Please design the skin that closes the starboard side of the upper beam's rounded tail. It is a free-flooding fairing; two a year.

Datum: where the flat side turns into the curve, at the belly plate's upper face. The side lies 220 mm from the centreline, then curves inward at 385 mm radius to meet a mirrored skin at the centreline, just outside a 38 mm post. The deck's underside is 552 mm up. The belly rises aft at 13.2°. Both plates overhang the curve by 6 mm, and screw heads, 3.3 mm high, must stay inside that.

M6 threads: 22 mm ahead, at 65, 273 and 488 mm up; on tabs 42° round the curve, at 484 mm up, and at 129 mm up, 255 mm aft. The next skin ends 70 mm ahead. Two aluminium hand loops, with a backing plate, get welded on near the datum line.

Sea pressure is equal on both sides, so the skin only has to keep its shape against waves and hands. I use 1.9 mm 5052, which resists sea water and takes the welds of the hand loops. With a 3.3 mm screw head it stands out 5.2 mm, inside the 6 mm overhang.

The blank is cut flat and rolled to 385 mm radius, a gentle bend for this sheet. It starts 50 mm ahead of the datum, which leaves a 20 mm seam to the next skin, and stops 5 mm short of the centreline so that the two tails never fight for the same place. Its upper and lower edges keep 3 mm from deck and belly.

Five 6.6 mm holes match the M6 threads and leave a little room for the rolled shape to settle.

CAD program (CadQuery, mm):

```python
"""Starboard beam tail, drawn in the boat's place: x forward, y to port from the centreline, z up. The brief's datum is at (-1965, -220, 1423)."""

from math import acos, cos, degrees, radians, sin, tan
import cadquery as cq

SKIN = 1.9
DECK = 4.76
CLEAR = {3: 3.4, 4: 4.5, 5: 5.5, 6: 6.6, 8: 9, 10: 11, 12: 13.5, 16: 17.5}
PANEL_M = 6
BEAM_HALF = 220
TAIL_TOP = 1980
SLOPE_AFT = -1905
TAIL_X = -1965
TAIL_R = 385
BELLY_Z = 1423
BELLY_SLOPE = 13.2
SEAM = 20  # between two panels
TAIL_PANEL_SCREWS = ((-1943, 1911), (-1943, 1696), (-1943, 1488))
TAIL_TAB_ANGLE = 42
PANEL_TAB = (25.4, 95, 68)
DOWN = (0, 0, -1)


def polar(r, angle, about=(0, 0)):
    return about[0] + r * cos(radians(angle)), about[1] + r * sin(radians(angle))


TAB_BACK = (0.2, 0.55)  # flat tabs stand behind the rolled panels, above and below
under = TAIL_TOP - DECK


def floor_z(x):
    return BELLY_Z - (x - TAIL_X) * tan(radians(BELLY_SLOPE))


def tail_point(angle, out=0):
    x, y = polar(TAIL_R + out, 90 + angle, (TAIL_X, BEAM_HALF - TAIL_R))
    return x, -y


def tail_tabs():
    """The tabs behind the tail panel: z = 0 on their outer faces, y from the root."""
    way = cq.Vector(*polar(1, -(90 + TAIL_TAB_ANGLE)), 0)
    (x0, y0), (x1, y1) = (tail_point(TAIL_TAB_ANGLE, -back) for back in TAB_BACK)
    head = cq.Plane((x0, y0, under), cq.Vector(DOWN).cross(way), way)
    foot = cq.Plane((x1, y1, floor_z(x1)), rise.cross(way), way)
    return (head, 0), (foot, PANEL_TAB[1] / 2 * foot.xDir.z)


slope = radians(BELLY_SLOPE)
rise = cq.Vector(sin(slope), 0, cos(slope))
floor = cq.Plane((TAIL_X, 0, BELLY_Z), (cos(slope), 0, -sin(slope)), rise)

end = degrees(acos((TAIL_R - BEAM_HALF + 5) / TAIL_R))
a = (SLOPE_AFT - SEAM / 2, -BEAM_HALF)
b, c, d = [tail_point(end * share) for share in (0, 0.5, 1)]
body = cq.Workplane("XY").moveTo(*a).lineTo(*b).threePointArc(c, d).close().extrude(under - 3)
body = body.cut(cq.Workplane(floor).workplane(offset=3).rect(2000, 2000).extrude(-3000))

# A rolled plate on the outside; its edges stand square to the sheet, as the laser leaves them.
flat = body.faces("<Y").val().thicken(SKIN)
rolled = body.faces("%CYLINDER").val().thicken(SKIN)
panel = cq.Workplane(obj=flat).union(cq.Workplane(obj=rolled))

panel = panel.cut(
    cq.Workplane("XZ", origin=(0, -BEAM_HALF - SKIN - 2, 0))
    .pushPoints(TAIL_PANEL_SCREWS)
    .circle(CLEAR[PANEL_M] / 2)
    .extrude(-6)
)
for (tab, shift), back in zip(tail_tabs(), TAB_BACK):
    panel = panel.cut(
        cq.Workplane(tab)
        .workplane(offset=SKIN + back + 2)
        .moveTo(shift, PANEL_TAB[2])
        .circle(CLEAR[PANEL_M] / 2)
        .extrude(-6)
    )

result = panel
```
